Background: a test lander slides on vertical wire ropes and is stopped at each end of its travel by soft pads. This part fixes one pad to one rope. Distances are from the face that the pad rests on, along the rope.

1. The rope is 3 mm wire rope under tension.
2. The pad is a rubber or foam ring, 65 to 66 mm outside with a 15 mm bore, glued on and centred by its bore.
3. A separate half-round jaw, 22 mm across and 23 mm long, grips the rope from one side between 9 and 32 mm behind the face. It has four holes for M4 screws, 5 mm either side of the rope and 14.5 and 26.5 mm behind the face.
4. The pad pushes with up to 1.45 kN towards the jaw's end. The grip is proved at 2.2 kN.
5. The rope must come out undamaged.
6. Sixteen a year, in steam.

The part is round but for the jaw's seat, so it is turned from 6061 bar, and the seat is milled afterwards. A flange 56 mm across and 6 mm thick backs the pad. A 14.8 mm spigot, 12 mm long, centres it.

Behind the flange is a 22 mm stub. Half of it is cut away from 9 mm behind the face, which leaves a 3 mm shoulder. When the pad pushes the collar back, the rope drags the jaw against this shoulder, so the screws aren't left to take that load in shear.

The groove is 3 mm wide, like the rope, and the flat lies 0.3 mm behind the rope's centre, so the screws squeeze rope and not metal. Four M4 screws at 2.5 kN each press with 10 kN; two faces at a friction of 0.15 hold 3 kN, above the proof load. The threads run right through the half stub, about 9.5 mm. Past the grip the bore opens over a 1 mm taper to 6 mm and clears the rope.

A groove with square edges at the stub's end, where the bore opens and along the flat would miss need 5: under 10 kN they nick the rope's fine wires. So both ends of the groove are rounded to 1 mm and its long edges to 0.2 mm, once the seat is milled and the groove lies open. The jaw presses on the rope just as hard, and with square edges it would still nick it. Its designer is asked to round the jaw's groove likewise, by 1 mm at both ends and 0.2 mm along its flat.

The model, in FreeCAD:

```python
"""Buffer collar. Half of its stub is cut away for the jaw, which the rope's pull seats against the shoulder that is left."""

import FreeCAD as App
import Part
from FreeCAD import Vector
from math import sin, tan

DOWN, WEST = Vector(0, 0, -1), Vector(-1, 0, 0)
M4 = 4

ROPE_D = 3
RUBBER_BORE = 15
COLLAR_D, COLLAR_T, STUB_D, STUB_L = 56, 6, 22, 26
COLLAR_SPIGOT = 12
COLLAR_BORE = 6
CLAMP_L = 23
CLAMP_GAP = 0.6
CLAMP_SCREW_Y, CLAMP_PITCH = 5, 12
GROOVE_END_R, GROOVE_EDGE_R, BORE_TAPER = 1, 0.2, 1  # square edges would nick the rope's fine wires


def outline(corners):
    """A face through corners (x, y), or (x, y, radius) where the corner is rounded."""
    points = [Vector(c[0], c[1], 0) for c in corners]
    bends = []
    for i, corner in enumerate(points):
        if len(corners[i]) == 2:
            bends.append([corner])
            continue
        radius = corners[i][2]
        before = (points[i - 1] - corner).normalize()
        after = (points[(i + 1) % len(points)] - corner).normalize()
        half = before.getAngle(after) / 2
        middle = (before + after).normalize() * (radius / sin(half) - radius)
        bends.append([corner + before * (radius / tan(half)), corner + middle, corner + after * (radius / tan(half))])
    edges = []
    for i, bend in enumerate(bends):
        edges.append(Part.LineSegment(bends[i - 1][-1], bend[0]).toShape())
        if len(bend) == 3:
            edges.append(Part.Arc(*bend).toShape())
    return Part.Face(Part.Wire(edges))


def turned(profile):
    """A turned piece: profile is its outside from the lowest z up, and its inside likewise."""
    outside, inside = profile
    face = outline([*outside, *inside[::-1]])
    face.rotate(Vector(0, 0, 0), Vector(1, 0, 0), 90)
    return face.revolve(Vector(0, 0, 0), Vector(0, 0, 1), 360)


SPIGOT_R = RUBBER_BORE / 2 - 0.1
STUB_END = -COLLAR_T - STUB_L
CLAMP_TOP = STUB_END + CLAMP_L
STUB = [(STUB_D / 2 - 1, STUB_END), (STUB_D / 2, STUB_END + 1)]
ROPE_GROOVE = [(ROPE_D / 2, STUB_END, GROOVE_END_R), (ROPE_D / 2, CLAMP_TOP - BORE_TAPER, GROOVE_END_R)]
COLLAR = ([*STUB, (STUB_D / 2, -COLLAR_T, 2), (COLLAR_D / 2 - 2, -COLLAR_T), (COLLAR_D / 2, 2 - COLLAR_T), (COLLAR_D / 2, 0), (SPIGOT_R, 0), (SPIGOT_R, COLLAR_SPIGOT - 1), (SPIGOT_R - 1, COLLAR_SPIGOT)],
          [*ROPE_GROOVE, (COLLAR_BORE / 2, CLAMP_TOP), (COLLAR_BORE / 2, COLLAR_SPIGOT)])
CLAMP_SCREWS = [(a * CLAMP_SCREW_Y, STUB_END + (CLAMP_L + b * CLAMP_PITCH) / 2) for a in (-1, 1) for b in (-1, 1)]
COLLAR_HOLES = [Part.makeCylinder(M4 / 2, STUB_D / 2, Vector(-CLAMP_GAP / 2, *yz), WEST) for yz in CLAMP_SCREWS]
# Half the section that is cut away for the jaw; its lip rounds the groove's long edge, and runs out inside the groove.
SEAT_CUT = [(STUB_D, STUB_D), (-CLAMP_GAP / 2, STUB_D), (-CLAMP_GAP / 2, ROPE_D / 2 + 0.05, GROOVE_EDGE_R), (-CLAMP_GAP / 2 - 0.5, ROPE_D / 2 - 0.3)]

piece = turned(COLLAR)
seat = outline(SEAT_CUT + [(x, -y, *r) for x, y, *r in SEAT_CUT[::-1]])
seat.translate(Vector(0, 0, CLAMP_TOP))
piece = piece.cut(seat.extrude(DOWN * STUB_L))
for hole in COLLAR_HOLES:
    piece = piece.cut(hole)

result = piece
Part.show(result)
```
